Please design the upper shell of a clear 180 mm camera ball that is thrown and lands from 3 m on turf. Datum: ball centre, z up the pole, headings from the lens, which looks out 12° above z = 0.

- Lower half, at z = 0: lip of radius 87.5 to 88.5 mm, 3 mm high, with a 7 mm gap at 180°. Four 2.9 mm screws at radius 83, 45° + 90°, enter 10.5 mm.
- Lid: 89.6 mm flange on z = 75.5, 82 mm skirt. Four lugs, 11 mm wide, reach radius 44, tops at z = 73.05. They enter at 57° + 90° and turn back 25°. The skirt's detent grooves (radius 1.4, centred on radius 41.8) stop at 98° and 278°.
- Lid's M3 screw: tip at z = 71.8, radius 33.5, heading 0, 180 N sideways.
- Four 20 mm soft feet press on radius 87.5 at ±119°, 43° up, and ±102°, 2.5° down.

Air must pass. 10,000 a year.

The shell must be clear and tough, so I mould it in polycarbonate with a 2.5 mm wall. Sixteen meridian slots let air in. They are drafted along the pole, so the cavity forms them without slides.

The lid sits on a 2.2 mm ledge with four notches, 0.2 mm wider than the lugs on each side. Ribs under it stop the lugs at both ends of their turn. Two slit arms of the ledge carry nubs for the grooves.

An ear 3.5 mm thick takes the lid's screw: 180 / (3 × 3.5) = 17 MPa. I gate the half on this ear, above the lens, so the melt fronts meet at the back. Drilling the hole removes the sprue's stump.

At the seam a rebate leaves 0.5 mm play round the lip and 1 mm of outer wall, and a 6 mm key fills the gap. Ribs 6.5 mm high fence the soft feet. No stiffening rib crosses heading 0, though slots 11° and ribs 22.5° to either side stay in the picture.

CAD program (build123d, mm):

```python
"""Upper half."""

import math
from functools import cache
from build123d import *

ON_FLOOR = (Align.CENTER, Align.CENTER, Align.MIN)
DRAFT = 1
BORE_DRAFT = 0.6
BALL_R = 90
WALL = 2.5
ROOM_R = BALL_R - WALL
ROOT_R = ROOM_R + 1  # ribs and bosses are rooted this far out, inside the wall
LAP_DEPTH, LAP_PLAY, LIP_WALL = 3, 0.5, 1
KEY_WIDTH = 6  # clocks the halves, opposite the lens
SLOTS = 16
SLOT_PITCH = 360 / SLOTS
SLOT_LATITUDES = (13, 53)
SLOT_WIDTH, RECESS_WIDTH, RIM_WIDTH = 1.9, 4.6, 6  # at the seam's end; the draft widens them toward the pole
RECESS_DEPTH, RIM_HEIGHT = 0.6, 0.8  # a slot's border is sunk outside and raised inside
RIB_WIDTH, RIB_HEIGHT, RIB_LATITUDES = 1.2, 0.8, (14, 50)
BLADE_Z = (10, 55, 76)
SEAM_SCREWS, SEAM_SCREW_R, SEAM_SCREW_START = 4, 83, 45
SEAM_BOSS_D = 6.4
SEAM_PILOT_DEPTH = 12
TAP29_PILOT = 2.5
HOLE_29 = 3.2
LID_R, LID_PLAY = 45, 0.2
LEDGE_TOP, LEDGE_THICK, LEDGE_R = 75.5, 2.2, 41.3
LEDGE_UNDER = LEDGE_TOP - LEDGE_THICK
SKIRT_R = 41
LUGS = 4
LUG_WIDTH = 11
LUG_REACH = 44
LID_HOME, LID_TWIST = 32, 25
STOP_WIDTH, STOP_HEIGHT = 2, 2.3
ARMS, ARM_START, ARM_WIDTH, ARM_SLIT, ARM_ARC, ARM_ROOT, ARM_SINK = 2, 90, 2.2, 1.2, 20, 8, 0.3  # detent arms in the ledge, 0.3 N m in all
ARM_UNDER = LEDGE_UNDER - STOP_HEIGHT
NUB_ANGLE = 8
NUB_D = 2.6
NUB_BITE = 0.5
NUB_R = SKIRT_R - NUB_BITE + NUB_D / 2
BOLT_R = 33.5
BOLT_HOLE = 3.4
EAR_D = 9
EAR_ROOT = 18
EAR_THICK = 3.5
CORE_TILT, CORE_ROLL = 12, -30
CORE_TOP = 90 - CORE_ROLL  # the way to the lid, as an angle about the lens's axis
CUSHION_ANGLES = [side * angle for angle in (41, 90, 139) for side in (1, -1)]  # from the way to the lid
CUSHION_LEAN = 12
MOUNT_R = 73.5
FOOT_D = 20
SEAT_TOP_R, SEAT_PLAY, CHEEK, SEAT_STOP, SEAT_STOP_SPAN = 81, 0.2, 2.6, 1.5, 9  # the shell's ribs round each foot


def polar(radius, angle):
    return radius * math.cos(math.radians(angle)), radius * math.sin(math.radians(angle))


def leg(hypotenuse, other):
    return math.sqrt(hypotenuse**2 - other**2)


def slope(angle):
    return math.tan(math.radians(angle))


LEAN = Rot(0, 90 - CORE_TILT, 0) * Rot(0, 0, 90 + CORE_ROLL)
FLIP = Rot(180, 0, 0)
CUSHION_PLACES = [Rot(0, 0, CORE_TOP + angle) * Rot(0, 90 + CUSHION_LEAN, 0) * Pos(0, 0, MOUNT_R) for angle in CUSHION_ANGLES]
SEAM_POSTS = [SEAM_SCREW_START + 360 / SEAM_SCREWS * k for k in range(SEAM_SCREWS)]


def peg(diameter, start, end, draft):
    """A round along z that has its diameter at start and grows by the draft toward end."""
    return ring((0, start), (diameter / 2, start), (diameter / 2 + abs(end - start) * slope(draft), end), (0, end))


def wedge(width, start, end, draft, length):
    """A bar from x = 0 to length that has its width at the height start and grows by the draft toward end."""
    far = width / 2 + abs(end - start) * slope(draft)
    with BuildPart() as part:
        with BuildSketch(Plane.YZ):
            Polygon((-width / 2, start), (width / 2, start), (far, end), (-far, end), align=None)
        extrude(amount=length, dir=(1, 0, 0))
    return part.part


def dome(outer, inner=0):
    """Half a ball above z = 0, hollow if it has an inner radius."""
    with BuildPart() as part:
        with BuildSketch(Plane.XZ):
            Circle(outer)
            if inner:
                Circle(inner, mode=Mode.SUBTRACT)
            Rectangle(outer, outer, align=Align.MIN, mode=Mode.INTERSECT)
        revolve(axis=Axis.Z)
    return part.part


def ring(*corners):
    """The body of revolution about z of an outline of (radius, z) corners."""
    with BuildPart() as part:
        with BuildSketch(Plane.XZ):
            Polygon(*corners, align=None)
        revolve(axis=Axis.Z)
    return part.part


def blade(width, latitudes, inner, outer, margin=0):
    """A round-ended strip along the meridian at +x between two spheres, drafted along the pole; its end near the seam slopes at 45 degrees."""
    (low_r, low_z), (high_r, _) = (polar(BALL_R, latitude) for latitude in latitudes)
    foot, knee, top = BLADE_Z
    near, far = high_r - margin, low_r - low_z + 1.5 * margin
    with BuildPart() as part:
        with BuildSketch(Plane.XZ):
            Polygon((far + foot, foot), (far + top, top), (near, top), (near + (top - knee) * slope(DRAFT), knee), (near + RIM_WIDTH, knee), (far + foot - 2 * RIM_WIDTH, foot), align=None)
        extrude(amount=RIM_WIDTH, both=True)
        add(wedge(width, foot, top, BORE_DRAFT, 2 * BALL_R), mode=Mode.INTERSECT)
        for end, start in ((-1, foot), (0, knee)):
            fillet(part.faces().sort_by(Axis.X)[end].edges().sort_by(SortBy.LENGTH)[-2:], 0.42 * width + (start - foot) * slope(BORE_DRAFT))
        add(dome(outer, inner), rotation=(0, 0, 180), mode=Mode.INTERSECT)
    return part.part


def slot_cutters():
    with BuildPart() as cutter:
        add(blade(SLOT_WIDTH, SLOT_LATITUDES, ROOM_R - RIM_HEIGHT - 0.3, BALL_R))
        add(blade(RECESS_WIDTH, SLOT_LATITUDES, BALL_R - RECESS_DEPTH, BALL_R + 1, (RECESS_WIDTH - SLOT_WIDTH) / 2))
    return [Rot(0, 0, SLOT_PITCH * (k + 0.5)) * cutter.part for k in range(SLOTS)]


def feet(side):
    """Heading and latitude of each cushion's foot that reaches into one half (1 upper, -1 lower), with that half's dome along +z."""
    axes = [(LEAN * place).position.normalized() for place in CUSHION_PLACES]
    return [(math.degrees(math.atan2(a.Y * side, a.X)), math.degrees(math.asin(a.Z * side))) for a in axes if a.Z * side * ROOM_R > -FOOT_D / 2]


def seat(latitude):
    """The seat of one foot, on the meridian at +x: a cheek on each side, and two stop ribs toward the pole."""
    half = FOOT_D / 2 + SEAT_PLAY
    stop = leg(half, (SEAT_STOP_SPAN - SEAT_STOP) / 2)
    axis = Rot(0, 90 - latitude, 0)
    inner = (axis * Pos(-stop - SEAT_STOP, 0, leg(SEAT_TOP_R, stop))).position
    outer = (axis * Pos(half, 0, ROOT_R + 1)).position
    base = max(0, (axis * Pos(half, 0, SEAT_TOP_R)).position.Z - half)
    with BuildPart() as part:
        with Locations((inner.X - 1, SEAT_STOP_SPAN / 2), (inner.X - 1, -SEAT_STOP_SPAN / 2)):
            add(wedge(SEAT_STOP, inner.Z - half, BALL_R, BORE_DRAFT, FOOT_D))
        with Locations(axis * Pos(-stop, 0)):
            Box(BALL_R, BALL_R, 2 * BALL_R, align=(Align.MIN, Align.CENTER, Align.MIN), mode=Mode.SUBTRACT)
        with Locations((inner.X - 1, half + CHEEK / 2), (inner.X - 1, -half - CHEEK / 2)):
            add(wedge(CHEEK, base, BALL_R, BORE_DRAFT, outer.X - inner.X + 1))
        with Locations(Pos(inner) * Rot(0, -BORE_DRAFT, 0)):
            Box(BALL_R, BALL_R, 2 * BALL_R, align=(Align.MAX, Align.CENTER, Align.CENTER), mode=Mode.SUBTRACT)
        add(dome(ROOT_R, SEAT_TOP_R), rotation=(0, 0, 180), mode=Mode.INTERSECT)
    return part.part


def footprint(latitude):
    """The patch of wall between a seat's cheeks, which no rim or rib may cross."""
    inner, outer = (polar(ROOM_R, latitude + side * math.degrees((FOOT_D / 2 + 1) / ROOM_R))[0] for side in (1, -1))
    with BuildPart() as part:
        with Locations((inner, 0)):
            Box(outer - inner, FOOT_D + CHEEK, BALL_R, align=(Align.MIN, Align.CENTER, Align.MIN))
    return part.part


@cache
def slotted_dome(side):
    """What both halves share: the wall, the rimmed slots, the ribs between them and the cushions' seats."""
    rim = blade(RIM_WIDTH, SLOT_LATITUDES, ROOM_R - RIM_HEIGHT, ROOT_R, (RIM_WIDTH - SLOT_WIDTH) / 2)
    rib = blade(RIB_WIDTH, RIB_LATITUDES, ROOM_R - RIB_HEIGHT, ROOT_R)
    # No rib crosses the lens's window, a screw boss or a seat.
    taken = [0, *SEAM_POSTS, *(heading for heading, _ in feet(side))]
    free = [SLOT_PITCH * k for k in range(SLOTS) if all(abs((SLOT_PITCH * k - t + 180) % 360 - 180) > 0.8 * SLOT_PITCH for t in taken)]
    with BuildPart() as rims:
        add([Rot(0, 0, SLOT_PITCH * (k + 0.5)) * rim for k in range(SLOTS)])
        add([Rot(0, 0, heading) * footprint(latitude) for heading, latitude in feet(side) if latitude > SLOT_LATITUDES[0]], mode=Mode.SUBTRACT)
    with BuildPart() as part:
        add(dome(BALL_R, ROOM_R))
        add(rims.part)
        add([Rot(0, 0, angle) * rib for angle in free])
        add([Rot(0, 0, heading) * seat(latitude) for heading, latitude in feet(side)])
        add(slot_cutters(), mode=Mode.SUBTRACT)
    return part.part


def seam_boss(diameter, start, at=SEAM_SCREW_R, root_r=ROOT_R):
    """A drafted column at +x, webbed to the wall, from start up into the dome."""
    height = 0.7 * root_r
    root = diameter + 2 * height * slope(BORE_DRAFT)
    with BuildPart() as column:
        with BuildSketch():
            with Locations((at, 0)):
                Circle(root / 2)
                Rectangle(root + WALL, root, align=(Align.MIN, Align.CENTER))
        extrude(amount=height, taper=BORE_DRAFT)
    return (Pos(0, 0, start + height) * FLIP * column.part) & dome(root_r)


rebate, depth = ROOM_R + LIP_WALL + LAP_PLAY, LAP_DEPTH + LAP_PLAY
lean = depth * slope(DRAFT)
arm_out = LEDGE_R + ARM_WIDTH
with BuildPart() as part:
    add(slotted_dome(1))
    with PolarLocations(0, SEAM_SCREWS, SEAM_SCREW_START):
        add(seam_boss(SEAM_BOSS_D, 0))
    with PolarLocations(SEAM_SCREW_R, SEAM_SCREWS, SEAM_SCREW_START):
        add(peg(TAP29_PILOT, 0, SEAM_PILOT_DEPTH, -BORE_DRAFT), mode=Mode.SUBTRACT)
        Cone(HOLE_29 / 2, TAP29_PILOT / 2 - 0.1, 0.6, align=ON_FLOOR, mode=Mode.SUBTRACT)
    add(ring((ROOM_R - 0.4, 0), (rebate, 0), (rebate - lean, depth), (ROOM_R - 0.4 + lean, depth)), mode=Mode.SUBTRACT)
    with Locations((-ROOM_R - WALL / 2 + 0.2, 0, 0.2)):
        Box(WALL - 1, KEY_WIDTH, depth, align=ON_FLOOR)
    # Lid opening with its ledge
    add(ring((0, LEDGE_UNDER), (LID_R, LEDGE_UNDER), (LID_R, BALL_R + 1), (0, BALL_R + 1)), mode=Mode.SUBTRACT)
    add(ring((LEDGE_R, LEDGE_UNDER), (leg(ROOT_R, LEDGE_UNDER), LEDGE_UNDER), (leg(ROOT_R, LEDGE_TOP), LEDGE_TOP), (LEDGE_R + 0.4, LEDGE_TOP), (LEDGE_R, LEDGE_TOP - 0.4)))
    with BuildSketch(Plane.XY.offset(LEDGE_UNDER)):
        with PolarLocations(0, LUGS, LID_HOME + LID_TWIST):
            Rectangle(LUG_REACH + LID_PLAY, LUG_WIDTH + 2 * LID_PLAY, align=(Align.MIN, Align.CENTER))
    extrude(amount=LEDGE_THICK, mode=Mode.SUBTRACT)
    # Stop ribs at both ends of each lug's way
    with BuildSketch(Plane.XY.offset(LEDGE_UNDER)):
        for angle, side in ((LID_HOME, -1), (LID_HOME + LID_TWIST, 1)):
            with PolarLocations(0, LUGS, angle):
                with Locations((LEDGE_R, side * (LUG_WIDTH / 2 + STOP_WIDTH / 2 + (LID_PLAY if side > 0 else 0)))):
                    Rectangle(LID_R - LEDGE_R, STOP_WIDTH, align=(Align.MIN, Align.CENTER))
    extrude(amount=-STOP_HEIGHT)
    # Ear for the lid's screw
    with BuildSketch(Plane.XY.offset(LEDGE_TOP)) as ear:
        Polygon((BOLT_R - EAR_D / 2, -EAR_D / 2), (LID_R + 2, -EAR_ROOT / 2), (LID_R + 2, EAR_ROOT / 2), (BOLT_R - EAR_D / 2, EAR_D / 2), align=None)
        fillet(ear.vertices().group_by(Axis.X)[0], EAR_D / 3)
        with Locations((BOLT_R, 0)):
            Circle(BOLT_HOLE / 2, mode=Mode.SUBTRACT)
    extrude(amount=-EAR_THICK)
    # Detent arms, each deepened by a rib and freed by a slit
    for k in range(ARMS):
        root = ARM_START + 360 / ARMS * k - ARM_ARC / 2
        with BuildSketch(Plane.XY.offset(ARM_UNDER)):
            Polygon((0, 0), polar(BALL_R, root - ARM_ROOT), polar(BALL_R, root + ARM_ARC + 1), align=None)
            Circle(arm_out + ARM_SLIT / 4, mode=Mode.INTERSECT)
            Circle(LEDGE_R, mode=Mode.SUBTRACT)
        extrude(amount=STOP_HEIGHT)
        with BuildSketch(Plane.XY.offset(ARM_UNDER)):
            with BuildLine():
                slit = CenterArc((0, 0), arm_out + ARM_SLIT / 2, root, ARM_ARC + 1)
            SlotArc(slit, ARM_SLIT)
            with PolarLocations(0, 1, root + ARM_ARC + 1):
                Rectangle(arm_out + ARM_SLIT / 2, ARM_SLIT + 0.2, align=(Align.MIN, Align.CENTER))
        extrude(amount=LEDGE_TOP - ARM_UNDER, mode=Mode.SUBTRACT)
        with BuildSketch(Plane.XY.offset(LEDGE_TOP)):
            Polygon((0, 0), polar(LID_R, root - 2), polar(LID_R, root + ARM_ARC / 2), polar(LID_R, root + ARM_ARC + 1), align=None)
            Circle(arm_out + ARM_SLIT / 2, mode=Mode.INTERSECT)
        extrude(amount=-ARM_SINK, mode=Mode.SUBTRACT)
    with Locations((0, 0, ARM_UNDER)), PolarLocations(NUB_R, ARMS, ARM_START + NUB_ANGLE):
        Cylinder(NUB_D / 2, LEDGE_TOP - ARM_UNDER - 0.5, align=ON_FLOOR)

result = part.part
```
